An M5 bolt holds the rear of each rotor boom to the wing. It passes down through a plywood rib into a metal fitting on the boom, and we need the bush round it.

Heights are from the wing's chord plane. The rib has a 12.25 mm hole, with flat seats 15.5 mm across at z = −2 below and z = +11 above. The bush is bonded into this hole and stays with the wing. A 15 mm washer, 1 mm thick, lies on the upper seat under the bolt's head. The boom's fitting has a 12.25 mm socket, about 3 mm deep, with its floor at z = −9.

With only its rear rotor pulling, the boom pushes up here with as much as 545 N, and with only the front one it drags down with 440 N. The wood must not be crushed by tightening, and the boom must find its place each time it is refitted. Two per aircraft, 200 a year.

Tightening an M5 straight onto plywood would keep crushing it, so the bush has to limit the squeeze. I turn it from 6061-T6, 19.7 mm long, with a 5.5 mm bore.

A flange 15 mm across and 2 mm thick bears on the lower seat. The sleeve above it stops 0.3 mm below the upper seat. The washer therefore grips the wood first, then lands on metal, and any further bolt tension runs through the bush.

Below the flange a 5 mm foot stands on the floor of the boom's socket, with its last 3 mm inside. At 11.96 mm it has 0.29 mm of play there, enough to fit by hand, and its 0.5 mm chamfer helps it in. It also takes the sideways load off the bolt.

When the boom pushes up, 545 N reach the rib over the flange's ring of 59 mm², or about 9 MPa. That is acceptable on sound plywood, and whenever the boom is off the flange should be looked at, in case it has sunk into its seat.

The model, in CadQuery:

```python
"""Rear boom bush."""

import cadquery as cq

M5_HOLE = 5.5
LEAD_IN, SEAT_PLAY = 0.5, 0.04
BUSH_OUTSIDE = 12
FOOT, FLANGE, TOP = -9, -2, 11  # its foot, its flange's upper face, and the rib's upper seat
WIDE_WASHER, BUSH_FLANGE_T = 15, 2  # outside, thickness


def make_rear_boom_bush():
    """The boom's bolt clamps the rib between its flange and a wide washer; z from the chord plane."""
    flange = (
        cq.Workplane("XY", origin=(0, 0, FLANGE - BUSH_FLANGE_T))
        .circle(WIDE_WASHER / 2)
        .extrude(BUSH_FLANGE_T)
    )
    return (
        cq.Workplane("XY", origin=(0, 0, FOOT))
        .circle((BUSH_OUTSIDE - SEAT_PLAY) / 2)
        .extrude(TOP - 0.3 - FOOT)
        .faces("<Z or >Z")
        .edges()
        .chamfer(LEAD_IN)
        .union(flange)
        .faces(">Z")
        .workplane(origin=(0, 0, 0))
        .hole(M5_HOLE)
    )


result = make_rear_boom_bush()
```
